A drone's flight pack is strapped down on a flat tray and moved fore and aft to balance the aircraft. Something soft has to lie between them.

- Pack: 48 mm wide, 155 mm long, 380 g, with a soft wrapper that must not touch a screw. For flight it is slid aft until its front end lies 37.5 mm behind the tray's front edge.
- Tray: 62 mm wide, narrowing over its last 17 mm to 46 mm at the tail, and 137 mm long. Five windows, each 22 mm wide and 18 mm long, run down its middle, 6 mm apart.
- Four button-head screws stand on the tray, 5.7 mm across and 1.65 mm high. They are 19.5 mm either side of the centreline, 19 and 107 mm from the front edge, and must stay reachable with the pad in place.
- A strap 25 mm wide pulls the pack down. The pack must not creep in flight.
- Ten a year; dry outdoor use.

The pad has to grip, cushion and keep the pack off four screw heads. Closed-cell EVA foam sheet does all three, and a laser cuts it to outline with no die to pay for. Neoprene and PVC foam are out: they give off hydrogen chloride under the laser.

At 3.5 mm thick it stands 1.85 mm above the heads, which leaves room for the strap to squeeze it. A strap drawn to 50 N presses with about 100 N. Of the 25 x 46 mm of foam under it, up to 22 x 19 mm lies over the tray's windows; if only the rest carries the load, that is 137 kPa. Soft open-cell foam would go flat and let the wrapper down on the heads. The grade ordered must therefore need at least 150 kPa to go to half its thickness: more than 1.75 mm is then left, and the heads are 1.65 mm high. It is 46 mm wide, like the tray's tail, and 128 mm long, so the pack still has foam under it when slid aft.

Four notches run in from the long edges and end in a 4 mm radius about each screw. That clears the 5.7 mm heads by just over 1 mm and lets a key reach them. Open notches also allow the pad to be laid after the screws are in. Double-sided tape holds it to the tray, with its front end 8 mm behind the tray's front edge. The outer corners are rounded to 4 mm.

The part in CadQuery (millimetres):

```python
"""Battery pad. The origin is the middle of its underside, and +y runs aft.

TRAY_CLAMP_YS (the screws) and PAD_Y (the pad's middle) count from a point 29 mm ahead of the tray's front edge.
"""

import cadquery as cq

RAIL_X = 30
LUG_SCREW = 10.5
TRAY_CLAMP_YS = (48, 136)
BATTERY_PAD, PAD_Y, PAD_NOTCH = (46, 128, 3.5), 101, 8  # the foam stands above the screws' heads and leaves them free


def mirrored(points):
    return [(side * x, y) for x, y in points for side in (1, -1)]


LUG_X = RAIL_X - LUG_SCREW

pad = (
    cq.Workplane("XY")
    .box(*BATTERY_PAD, centered=(True, True, False))
    .edges("|Z")
    .fillet(4)
    .faces(">Z")
    .workplane(origin=(0, 0, 0))
    .pushPoints(mirrored([(BATTERY_PAD[0] / 2, y - PAD_Y) for y in TRAY_CLAMP_YS]))
    .slot2D(BATTERY_PAD[0] - 2 * LUG_X + PAD_NOTCH, PAD_NOTCH)
    .cutThruAll()
)

result = pad
```
